On the sloping panel of a laboratory mixer, this piece covers four keys against spills and ethanol and leaves two displays and a rocker free. It is glued to the floor of a recess 0.4 mm deep, whose outline tapers from about 98 mm wide near the bottom to 90 at the top, with a bowed lower edge 98.5 mm below the top. From the panel's centre, 33 x 17 mm display filters lie at (±19,22.5), and a rocker body of 27 x 13 mm passes at (0,−30) through a panel opening of 27.2 x 13.2, under a 30 x 17 bezel. Key plungers, 3.4 mm across, stand 0.35 mm above the recess floor at (±20.5,7) and (±20.5,−7.5), over openings 16 x 27 mm, and need 0.3 mm of travel.

A film must bend over each key for years and bear alcohol, so polyester is the choice. At 0.28 mm thick, on 0.05 mm of acrylic adhesive, it lies 0.07 mm below the panel's face, where a wiping cloth does not catch its edge.

The film is formed over a tool that raises four pads by 0.5 mm, each 10 mm across. Their undersides, lifted by the adhesive, clear the resting plungers by 0.2 mm, so no key is held down. The film runs unbroken over the keys, and the adhesive, left out over their openings but unbroken round them, seals them.

Routing then cuts the outline and three openings. The display windows are 29 x 12.5 mm, which leaves at least 2 mm of film over each filter's edge. The rocker opening is 27.6 x 13.6 mm, and the bezel hides its rim.

The part in FreeCAD (millimetres):

```python
"""Overlay."""

import FreeCAD as App
import Part
from FreeCAD import Vector

OVERLAY_T = 0.28
WINDOW, WINDOWS = (29, 12.5), [(x, 22.5) for x in (-19, 19)]
KEYS, KEY_D, KEY_H = [(x, y) for x in (-20.5, 20.5) for y in (7, -7.5)], 10, 0.5
ROCKER_Y = -30
ROCKER_HOLE = (27.2, 13.2)


def upright_edges(shape):
    return [e for e in shape.Edges if e.BoundBox.ZLength > 0.1]


def panel(z, height):
    points = [Vector(-49.5, -44.5, z), Vector(-45, 49.5, z),
              Vector(45, 49.5, z), Vector(49.5, -44.5, z)]
    sides = [Part.LineSegment(a, b).toShape() for a, b in zip(points, points[1:])]
    bottom = Part.Arc(points[3], Vector(0, -49, z), points[0]).toShape()
    body = Part.Face(Part.Wire(sides + [bottom])).extrude(Vector(0, 0, height))
    body = body.makeFillet(9, [e for e in upright_edges(body) if e.CenterOfMass.y < 0])
    return body.makeFillet(6, [e for e in upright_edges(body) if e.CenterOfMass.y > 0])


def embossed(lift, depth):
    """A sheet with the four key pads raised on it; its face is at z = lift."""
    pads = [Part.makeCone(KEY_D / 2 + KEY_H, KEY_D / 2, KEY_H, Vector(x, y, lift))
            for x, y in KEYS]
    return panel(lift - depth, depth).multiFuse(pads)


def rounded_opening(x, y, length, width, radius):
    corner = Vector(x - length / 2, y - width / 2, 0)
    box = Part.makeBox(length, width, OVERLAY_T, corner)
    return box.makeFillet(radius, upright_edges(box))


overlay = embossed(OVERLAY_T, OVERLAY_T).cut(embossed(0, 1))

openings = [rounded_opening(x, y, *WINDOW, 1.2) for x, y in WINDOWS]
openings.append(
    rounded_opening(0, ROCKER_Y, ROCKER_HOLE[0] + 0.4, ROCKER_HOLE[1] + 0.4, 1.2))
for opening in openings:
    overlay = overlay.cut(opening)

result = overlay.removeSplitter()
Part.show(result)
```
